From a differential gear to a wheel hub runs a shaft that both drives the wheel and carries it. Distances are from mid-axle. The gear has a 16-tooth spline of module 1.5 and ends at 46 mm; the case round the shaft has a 36 mm bore as far as 81 mm. Two taper roller bearings of 40 mm bore lie at 88 to 107 and 131 to 150 mm, with a spacer and a shim filling the 24 mm between their inner rings, and the hub from 150 to 202 mm, with a 40 mm press seat and then a 37-tooth spline of module 1. Outside it come an 8 mm washer and a 15 mm high M24 × 1.5 castle nut, whose 5 mm split pin lies at 222 mm. The tyre's centre is at 178 mm, with up to 16.5 kN on it; an emergency stop brings 368 N·m. The inner end runs in oil. Demand is 400 shafts a year.

The weakest place is the waist where the hob leaves the inner spline, 20 mm in diameter. An emergency stop twists it to 16 × 368,000 / (π × 20.05³) = 233 MPa, so the shaft is quenched and tempered 42CrMo4, turned from bar with both splines hobbed.

The wheel acts 37.5 mm outside the middle of the outer bearing. On 40 mm that is 16,500 × 37.5 / 6,283 = 98 MPa of bending.

One ground seat of 40.02 mm, from 88 to 168 mm, carries both bearings and the hub. A 48 mm collar stops the inner bearing, so the nut clamps the whole row against it. Inside the case the shaft stays under 32 mm.

The outer spline's tips are 39 mm, so the bearings slide over it to their seat. The thread has a 3 mm relief, and the split pin's hole is drilled across at 222 mm.

CAD program (CadQuery, mm):

```python
"""Half shaft."""

import math
import cadquery as cq

TIGHT = 0.02
RELIEF = 3
TUBE_START = 82
WHEEL_BEARING = (40, 68, 19)
INNER_BEARING_X = 88
HUB_END = 202
HUB_SEAT_END = 168
HUB_M = 1
HUB_TEETH = 37
HUB_WAIST_END = 180
HUB_THREAD = 24
SHAFT_END = 230
SPLIT_PIN_D, SPLIT_PIN_X = 5, 222
SPLINE_M, SPLINE_TEETH, SPLINE_ANGLE, SPLINE_PLAY, SPLINE_START, SPLINE_END = 1.5, 16, 25, 0.06, 18, 50


def polar(r, angle):
    return r * math.cos(math.radians(angle)), r * math.sin(math.radians(angle))


def involute(module, teeth, angle, backlash, radius):
    """Half the angle, in radians, that a tooth takes up at a radius."""
    pitch_r, pressure = module * teeth / 2, math.radians(angle)
    roll = math.acos(min(1, pitch_r * math.cos(pressure) / radius))
    return (math.pi * module / 2 - backlash) / (2 * pitch_r) + math.tan(pressure) - pressure - math.tan(roll) + roll


def toothed(sketch, module, teeth, angle=20, backlash=0.0, addendum=1.0, dedendum=1.25):
    """The outline of a spur gear or spline with a tooth on +x, drawn on a workplane."""
    pitch_r = module * teeth / 2
    root, tip = pitch_r - dedendum * module, pitch_r + addendum * module
    flank = [(r, math.degrees(involute(module, teeth, angle, backlash, r))) for r in (root, (root + tip) / 2, tip)]
    for k in range(teeth):
        at = k * 360 / teeth
        for side, way in ((-1, flank), (1, flank[::-1])):
            a, b, c = (polar(r, at + side * half) for r, half in way)
            sketch = sketch.moveTo(*a) if k == 0 and side == -1 else sketch.lineTo(*a)
            sketch = sketch.threePointArc(b, c)
    return sketch.close()


def half_shaft_blank():  # one seat carries both bearings and the hub; beside each spline is a waist in which the hob runs out
    tip, root = SPLINE_M * (SPLINE_TEETH + 2) / 2, SPLINE_M * (SPLINE_TEETH - 2.5) / 2 - 0.1
    hub_tip, hub_root = HUB_M * (HUB_TEETH + 2) / 2, HUB_M * (HUB_TEETH - 2.5) / 2 - 0.1
    seat, shoulder, thread = (WHEEL_BEARING[0] + TIGHT) / 2, HUB_END - 2, HUB_THREAD / 2
    points = [
        (0, SPLINE_START), (tip - 1, SPLINE_START), (tip, SPLINE_START + 1), (tip, SPLINE_END),
        (root, SPLINE_END + 8), (root, SPLINE_END + 16),
        (16, TUBE_START + 1), (24, TUBE_START + 1), (24, INNER_BEARING_X),
        (seat, INNER_BEARING_X), (seat, HUB_SEAT_END),
        (hub_root, HUB_SEAT_END + 5), (hub_root, HUB_WAIST_END),
        (hub_tip, HUB_WAIST_END + 5), (hub_tip, shoulder - 1), (hub_tip - 1, shoulder),
        (thread - 1.2, shoulder), (thread - 1.2, shoulder + RELIEF), (thread, shoulder + RELIEF),
        (thread, SHAFT_END - 1), (thread - 1, SHAFT_END), (0, SHAFT_END),
    ]
    return cq.Workplane("XZ").polyline(points).close().revolve(360, (0, 0, 0), (0, 1, 0))


shaft = half_shaft_blank()
for module, teeth, start, end in ((SPLINE_M, SPLINE_TEETH, SPLINE_START, SPLINE_END + 8), (HUB_M, HUB_TEETH, HUB_WAIST_END, HUB_END - 2)):
    ring = cq.Workplane("XY", origin=(0, 0, start)).circle(module * (teeth + 4) / 2)
    gaps = toothed(ring, module, teeth, SPLINE_ANGLE, backlash=SPLINE_PLAY).extrude(end - start)
    shaft = shaft.cut(gaps)

split_pin_hole = cq.Workplane("YZ", origin=(0, 0, SPLIT_PIN_X)).circle(SPLIT_PIN_D / 2).extrude(HUB_THREAD, both=True)

result = shaft.cut(split_pin_hole)
```
